Between a robot's elbow and its forearm sits a hollow reducer that rolls the forearm. One ring has to carry this reducer on the elbow. Datum: the reducer's seat, z forward along its axis.

- Reducer: body 64 mm behind the seat; flange 84 mm across and 7 thick in front of it; twelve M3 screws on 74 mm, 12 long.
- Elbow: face at z = −6, 69 mm bore 5 deep, sixteen M3 threads on 92 mm, 5.5 deep, the lowest two evenly on either side of the bottom.
- Forearm: turns from z = 10.5 forward, so nothing may stand out there.
- A small block with a zero mark sits below, on a 50 mm radius, held by one radial M4 at z = 3.
- Peak loads: 26 N m about the axis, 51 N m bending.
- Needed: 300 a year.

Everything here is concentric, so the ring is turned from 6061 tube. The 69 mm spigot and the 64 mm bore are cut in one chucking, which puts the reducer true to the elbow.

It is 100 mm across, to suit the marked block, and ends at z = 10, half a millimetre short of the forearm. A recess of 84.5 mm takes the reducer's flange. That leaves a rim 7.75 mm wide for the sixteen screws, whose heads go in 6 mm wells, 8.5 deep, well below the turning forearm. Under the heads 7.5 mm of metal remains, so M3 × 12 screws reach 4.5 mm into the elbow.

Bending loads the worst of these screws with about 4 × 51/(16 × 0.092) = 139 N, which is little for an M3. The reducer's twelve threads go right through the 6 mm behind the seat. Paint covers the outside.

The model, in build123d:

```python
"""J4 ring."""

import math
from collections import namedtuple
from build123d import *

LEAD_IN = 0.5
PLAY = 0.02  # of a pilot in its bore
MARK_W, MARK_DEPTH = 1, 0.4  # zero marks
J4_RING_R, J4_RING_REAR, J4_RING_FRONT, J4_RING_PCD, J4_RING_SCREWS = 50, -60, -76, 92, 16
INDEX_L = 14
J4_SEAT = -66
J4_SPIGOT = 69
J4_SPIGOT_L = 4
J4_RING_WELL = 8.5
Hollow = namedtuple("Hollow", "od flange pcd screw body depth out length bore shaft out_d out_pcd out_screw in_d in_pcd")
HOLLOW_17 = Hollow(84, 7, 74, 3, 64, 28.5, 20, 56.5, 19, 24, 54, 40, 3, 32, 25.5)
HOLLOW_SCREWS = 12
PITCH = {2.5: 0.45, 3: 0.5, 4: 0.7, 5: 0.8, 6: 1, 8: 0.75}  # ISO metric; M8 is the fine thread of panel fittings
CLEAR = {2.5: 2.9, 3: 3.4, 4: 4.5, 5: 5.5, 6: 6.6}  # ISO 273 medium


def polar(r, angle, centre=(0, 0)):
    return centre[0] + r * math.cos(math.radians(angle)), centre[1] + r * math.sin(math.radians(angle))


def ring(pcd, count, start=0, centre=(0, 0)):
    return [polar(pcd / 2, start + 360 * k / count, centre) for k in range(count)]


def outline(circles, grow=0):
    """The face inside an outline that is grown by so much all round."""
    if len(circles) == 1:
        return Face(Wire.make_circle(circles[0][2] + grow, Plane((*circles[0][:2], 0))))
    normals, edges = [], []
    for a, b in zip(circles, circles[1:] + circles[:1]):
        lean = (a[2] - b[2]) / math.dist(a[:2], b[:2])
        normals.append(math.degrees(math.atan2(b[1] - a[1], b[0] - a[0]) - math.acos(round(lean) if abs(lean) > 1 - 1e-9 else lean)))
    for a, b, come, go in zip(circles, circles[1:] + circles[:1], normals[-1:] + normals, normals):
        r, sweep = a[2] + grow, (go - come) % 360 - 360 * (a[2] < 0)
        if abs(r) > 1e-6:
            edges.append(Edge.make_three_point_arc(*(polar(r, come + sweep * t, a) for t in (0, 0.5, 1))))
        if math.dist(polar(r, go, a), polar(b[2] + grow, go, b)) > 1e-5:
            edges.append(Edge.make_line(polar(r, go, a), polar(b[2] + grow, go, b)))
    return Face(Wire(edges))


def slab(circles, low, high, plane=Plane.XY, grow=0):
    """An outline extruded between two heights."""
    with BuildPart() as part:
        extrude(plane.offset(low) * outline(circles, grow), high - low, dir=plane.z_dir)
    return part.part


def chamfered(profile):
    """A profile of points (radius, height), whose corners with a third number are broken by that much."""
    points = []
    for before, (r, z, *size), after in zip(profile[-1:] + profile, profile, profile[1:] + profile[:1]):
        ends = [Vector(r, z) + (Vector(p[:2]) - Vector(r, z)).normalized() * size[0] for p in (before, after)] if size else [Vector(r, z)]
        points += [(p.X, p.Y) for p in ends]
    return points


def turned(profile):
    """A profile revolved about Z."""
    with BuildPart() as part:
        revolve(Face(Wire.make_polygon([(r, 0, z) for r, z in chamfered(profile)])), Axis.Z)
    return part.part


class Side(namedtuple("Side", "plane sign")):
    def down(self, depth):
        return Side(self.plane.offset(-self.sign * depth), self.sign)

    def seat(self, point=(0, 0), turn=0):
        """A place on this side, with Z pointing out of the work."""
        return self.plane.location * Pos(*point[:2]) * Rot(0, 0, turn) * Rot(0 if self.sign > 0 else 180, 0, 0)


def side(way, level):
    """Points on a side are (x, y), (y, z) or (x, z)."""
    plane, flip = {"X": (Plane.YZ, 1), "Y": (Plane.XZ, -1), "Z": (Plane.XY, 1)}[way[1]]
    return Side(plane.offset(flip * level), flip * (1 if way[0] == "+" else -1))


Drill = namedtuple("Drill", "name side points d depth")
Spot = namedtuple("Spot", "name side points d depth")  # flat-bottomed
Tap = namedtuple("Tap", "name side points d depth through", defaults=[False])
Bore = namedtuple("Bore", "name side d depth fit at", defaults=[False, (0, 0)])  # fit: H7, with a lead-in
Pocket = namedtuple("Pocket", "name side circles depth island", defaults=[None])
Slot = namedtuple("Slot", "name side circles depth island", defaults=[None])  # its flanks fit a pin
Mark = namedtuple("Mark", "name side start end")


def tap_drill_depth(tap):
    return tap.depth + (0 if tap.through else 3 * PITCH[tap.d])


def cutters(feature):
    """What a feature takes out of the piece."""
    f = feature
    if isinstance(f, (Pocket, Slot)):
        whole, *island = (slab(circles, 0, -f.side.sign * f.depth, f.side.plane) for circles in (f.circles, f.island) if circles)
        return [whole - island if island else whole]
    if isinstance(f, Mark):
        return [slab([(*f.start, MARK_W / 2), (*f.end, MARK_W / 2)], f.side.sign, -f.side.sign * MARK_DEPTH, f.side.plane)]
    r = f.d / 2
    profile = [(r, 0), (r, -f.depth), (0, -f.depth)]
    if isinstance(f, Bore) and f.fit:
        profile[:1] = [(r + LEAD_IN, 0), (r, -LEAD_IN)]
    if isinstance(f, Tap) and not f.through:
        core = r - PITCH[f.d] / 2
        profile[2:] = [(core, -f.depth), (core, -tap_drill_depth(f)), (0, -tap_drill_depth(f))]
    tool = turned([(0, 0), *profile])
    return [f.side.seat(point) * tool for point in ([f.at] if isinstance(f, Bore) else f.points)]


def machine(features):
    """Cuts the features from the part that is being built."""
    for feature in features:
        add(cutters(feature), mode=Mode.SUBTRACT, clean=False)


def j4_ring_holes():
    return ring(J4_RING_PCD, J4_RING_SCREWS, 180 / J4_RING_SCREWS)


def hollow_case_holes(unit):
    return ring(unit.pcd, HOLLOW_SCREWS, 15)


def j4_ring_profile():
    """Carries the J4 reducer, which seats on z = 0. Z points forward and X down."""
    front, rear, spigot, recess = J4_SEAT - J4_RING_FRONT, J4_SEAT - J4_RING_REAR, (J4_SPIGOT - PLAY) / 2, HOLLOW_17.od / 2 + 0.25
    return [(HOLLOW_17.body / 2, rear - J4_SPIGOT_L), (spigot, rear - J4_SPIGOT_L, LEAD_IN), (spigot, rear), (J4_RING_R, rear, 0.3), (J4_RING_R, front, 0.3),
            (recess, front), (recess, 0), (HOLLOW_17.body / 2, 0, LEAD_IN)]


INDEX_Z = J4_SEAT - J4_RING_FRONT - INDEX_L / 2


def j4_ring_cuts():
    front = side("+Z", J4_SEAT - J4_RING_FRONT)
    return [
        Spot("wells for the ring's screws", front, j4_ring_holes(), 6, J4_RING_WELL),
        Drill("screws to the elbow", front.down(J4_RING_WELL), j4_ring_holes(), CLEAR[3], J4_RING_REAR - J4_RING_FRONT - J4_RING_WELL + 0.5),
        Tap("J4 reducer screws", side("+Z", 0), hollow_case_holes(HOLLOW_17), 3, J4_RING_REAR - J4_SEAT, True),
        Tap("index block screw", side("+X", J4_RING_R), [(0, INDEX_Z)], 4, J4_RING_R - HOLLOW_17.od / 2, True),
    ]


def point(frame, *xyz):
    return (frame * Pos(*xyz)).position


profile = j4_ring_profile()
cuts = j4_ring_cuts()

with BuildPart() as part:
    add(turned(profile))
    machine(cuts)

result = part.part
```
